A soft cover for the rear of a side arm on rimless eyeglasses. The glasses have no ear hooks, so this cover's grip on the head keeps them on.

- It sits on a titanium stem, 2.0 mm round, between a shoulder of 2.6 x 3.0 mm and a tip of 2.8 x 3.0 mm, 57 mm apart.
- The stem is curved. Measured from the shoulder, it lies 1.6 mm inboard and 0.8 mm down at 13.5 mm back; 4.4 and 1.8 at 28.5; 8.1 and 3.2 at 43.5; 12.5 and 4.9 at 57.
- An optician pulls it off over the tip and pushes on a new one, without glue.
- It presses on the skin with about 0.3 N, all day, in sweat and hair grease.
- Black. 30,000 a year for the left side.

Grip, comfort and a push-on fit call for an elastomer, so the sock is moulded in black TPE. Its bore follows the stem's curve and is 1.92 mm across, 0.08 mm under the stem, so it grips without glue. To go on, it stretches over the 3.0 mm tip, by a little over half.

Outside it is an oval of 3.2 to 3.3 mm by 3.5 to 3.9 mm. The wall is about 0.7 mm at the sides and 0.8 to 1.0 mm above and below: soft on the skin and still able to stretch. Both ends stand slightly proud of the shoulder and the tip, which stop it from sliding.

A long curved bore can't be formed by a straight core pull. The mould therefore has a loose curved steel core, clamped at its ends and lifted out with the sock. Four cradles steady it against the flow, and leave four 1.3 mm holes. They are placed on the underside, where they show least, but they can collect dirt.

The model, in CadQuery:

```python
"""Left ear sock. The origin is the pivot of the side arm's hinge, with +x ahead, +y outboard and +z up.
The shoulder, from which the brief measures, is at (-74.5, 4.2, 0.6)."""

import cadquery as cq
from math import cos, dist, pi, radians, sin

WEB = 2
SOCK_ROWS = [  # x, y, z, heading in plan, width, height, fullness (2 is an ellipse)
    (-74.5, 4.2, 0.6, 6, 3.2, 3.5, 2.3), (-88, 2.6, -0.2, 8, 3.3, 3.7, 2.3), (-103, -0.2, -1.2, 12, 3.3, 3.9, 2.3),
    (-118, -3.9, -2.6, 16, 3.3, 3.8, 2.3), (-131.5, -8.3, -4.3, 20, 3.3, 3.5, 2.3)]
STEM_ROWS = [(*row[:4], WEB, WEB, 2.2) for row in SOCK_ROWS]  # ear stem, which an optician bends to fit
SOCK_GRIP = 0.08  # the sock is stretched over the tip and grips the stem by so much
BORE_ROWS = [(*row[:4], WEB - SOCK_GRIP, WEB - SOCK_GRIP, row[6]) for row in STEM_ROWS]
CRADLES, CRADLE_D = 4, 1.3  # holes in the sock's underside, where its core lies in cradles


def even(rows, count):
    """Rows at even steps, on curves that pass through the given ones and never overshoot them."""
    pairs = list(zip(rows, rows[1:]))
    steps = [dist((*a[:3], a[4] / 2, a[5] / 2), (*b[:3], b[4] / 2, b[5] / 2)) for a, b in pairs]
    rates = [[(v - u) / h for u, v in zip(a, b)] for (a, b), h in zip(pairs, steps)]
    slopes = [rates[0], *([2 * p * q / (p + q) if p * q > 0 else 0 for p, q in zip(a, b)]
                          for a, b in zip(rates, rates[1:])), rates[-1]]
    for i in range(count + 1):
        s, k = i * sum(steps) / count, 0
        while k < len(steps) - 1 and s > steps[k]:
            s, k = s - steps[k], k + 1
        t, h = s / steps[k], steps[k]
        yield [a + (b - a) * t * t * (3 - 2 * t) + h * t * (1 - t) * (p * (1 - t) - q * t)
               for a, b, p, q in zip(rows[k], rows[k + 1], slopes[k], slopes[k + 1])]


def bar(rows, count=40):
    """A smooth bar through rows. Its crowned sides give draft above and below the widest line."""
    rays = [(sin(k * pi / 12), cos(k * pi / 12)) for k in range(24)]
    sections = []
    for x, y, z, heading, width, height, full in even(rows, count):
        c, s = cos(radians(heading)), sin(radians(heading))
        reach = [(abs(u) ** full + abs(v) ** full) ** (-1 / full) / 2 for u, v in rays]
        points = [(u * r * width, v * r * height) for (u, v), r in zip(rays, reach)]
        plane = cq.Plane(origin=(x, y, z), xDir=(-s, c, 0), normal=(c, s, 0))
        sections.append(
            cq.Workplane(plane).spline(points, periodic=True, parameters=list(range(25)), makeWire=True).val())
    return cq.Workplane(obj=cq.Solid.makeLoft(sections))


def sock_body():
    """The sock without its bore. The cradles' holes are evenly spaced along it."""
    outside = bar(SOCK_ROWS)
    centres = [tuple(row[:3]) for row in even(SOCK_ROWS, CRADLES + 1)][1:-1]
    holes = cq.Workplane("XY").pushPoints(centres).cylinder(
        outside.val().BoundingBox().zlen, CRADLE_D / 2, direct=cq.Vector(0, 0, -1), centered=(True, True, False))
    return outside.cut(holes)


def make_left_ear_sock():
    return sock_body().cut(bar(BORE_ROWS))


result = make_left_ear_sock()
```
